Top of a wall-hung guard over a 100 W heating element: it lets out warm air and takes the upper wall screws. The datum is the wall, the centre line (x), and the guard's top plane (z = 0, up positive).

- Fits inside a cover 91 wide inside, whose front inner face is 93 from the wall and whose upper edge is at z = -2.
- 3.2 mm rivets through the cover: front at x = ±27.5, sides 13 from the wall, all at z = -6.
- A hanger for the element is riveted underneath with 3.2 mm rivets at x = ±12, 30 from the wall.
- M5 wall screws at x = ±35, z = 9, drilled within 2 mm up or down.
- Load at the wall screws, from a 150 N cable pull and the unit's own 1.6 kg: up to 166 N down, and 18 N away from the wall.
- Openings must stop a 12.5 mm ball.

I fold one blank of 1 mm galvanised steel into a tray: three 13 mm lips down for the rivets and a 19 mm flange up for the wall. The lips measure 90.6 across, an easy fit in the cover. The corners are left open, so the folds do not run into each other.

The wall slots are 6 x 12 mm, centred at z = 10.5. An M5 screw can sit anywhere from z = 7 to 14, which covers the drilling error. The outward pull bends the flange by 18 x 9 = 162 N·mm; over 86.6 mm of 1 mm sheet that is only 11 MPa. The flange's outer corners are rounded to 6 mm.

Warm air leaves through 29 square vents of 8 mm, about 1,800 mm² in all, with 2.3 mm webs. They lie in front of the hanger's rivets. A turret punch makes them with one tool.

CAD program (build123d, mm):

```python
"""Top plate."""

from build123d import *

T, BEND_R = 1, 1  # galvanised sheet, inside radius of its bends
SETBACK = T + BEND_R
WIDTH = 93
DEPTH = 94
FIT = 0.2  # play a side between the nested channels; the rivets draw it shut
INNER_W = WIDTH - 2 * (T + FIT)
INNER_D = DEPTH - T
FLAT_W = INNER_W - 2 * SETBACK
LIP = 13
FLANGE, FLANGE_R = 19, 6
WALL_SLOT, WALL_PITCH, WALL_SLOT_UP = (12, 6), 70, 10.5  # for M5 screws; slot centres 70 apart, 10.5 above the top plane
VENT, VENT_R, VENT_PITCH, VENT_ROWS, VENTS_Y = 8, 1, 10.3, (5, 6, 7, 6, 5), -59
RIVET_HOLE = 3.4
RIVET_IN, FRONT_RIVET_X, SIDE_RIVET_Y, TOP_RIVET_Y = 6, 27.5, -13, -30
FIX_X = 12


def staggered(counts, across, along):
    """Centres of a brick pattern: rows of the given counts, each one centred."""
    return [((i - (len(counts) - 1) / 2) * across, (j - (n - 1) / 2) * along) for i, n in enumerate(counts) for j in range(n)]


VENTS = [(x, y + VENTS_Y) for y, x in staggered(VENT_ROWS, VENT_PITCH, VENT_PITCH)]


def folded(*corners, thickness=T):
    """Section of folded sheet, from the corners of its middle line; the inside radius grows with the thickness."""
    with BuildSketch() as section:
        with BuildLine():
            FilletPolyline(*corners, radius=(BEND_R / T + 0.5) * thickness)
        trace(line_width=thickness)
    return section.sketch


def channel(width, leg, way):
    """Section of a U, by its outside sizes, with its back on the sketch's x axis."""
    x = (width - T) / 2
    return folded((-x, way * leg), (-x, way * T / 2), (x, way * T / 2), (x, way * leg))


def end_plate(out):
    """Tray with three lips and a wall flange; its outer face is z = 0 and looks up (out = 1) or down (-1)."""
    front, middle = T / 2 - INNER_D, -out * T / 2
    with BuildPart() as plate:
        with BuildSketch(Plane.YZ):
            add(folded((front, -out * LIP), (front, middle), (-T / 2, middle), (-T / 2, out * FLANGE)))
        extrude(amount=FLAT_W / 2, both=True)
        fillet(plate.edges().filter_by(Axis.Y).group_by(lambda edge: out * edge.center().Z)[-1], FLANGE_R)
        with BuildSketch(Plane.XZ.offset(INNER_D / 2)):
            add(channel(INNER_W, LIP, -out))
        extrude(amount=INNER_D / 2 - SETBACK, both=True)
        with BuildSketch(Plane.XZ):
            with Locations([(s * WALL_PITCH / 2, out * WALL_SLOT_UP) for s in (-1, 1)]):
                SlotOverall(*WALL_SLOT, rotation=90)
            with Locations([(s * FRONT_RIVET_X, -out * RIVET_IN) for s in (-1, 1)]):
                Circle(RIVET_HOLE / 2)
        extrude(amount=DEPTH, mode=Mode.SUBTRACT)
        with BuildSketch(Plane.YZ):
            with Locations((SIDE_RIVET_Y, -out * RIVET_IN)):
                Circle(RIVET_HOLE / 2)
        extrude(amount=WIDTH, both=True, mode=Mode.SUBTRACT)
    return plate.part


with BuildPart() as plate:
    add(end_plate(1))
    with BuildSketch():
        with Locations(VENTS):
            RectangleRounded(VENT, VENT, VENT_R)
        with Locations((-FIX_X, TOP_RIVET_Y), (FIX_X, TOP_RIVET_Y)):
            Circle(RIVET_HOLE / 2)
    extrude(amount=-T, mode=Mode.SUBTRACT)

result = plate.part
```
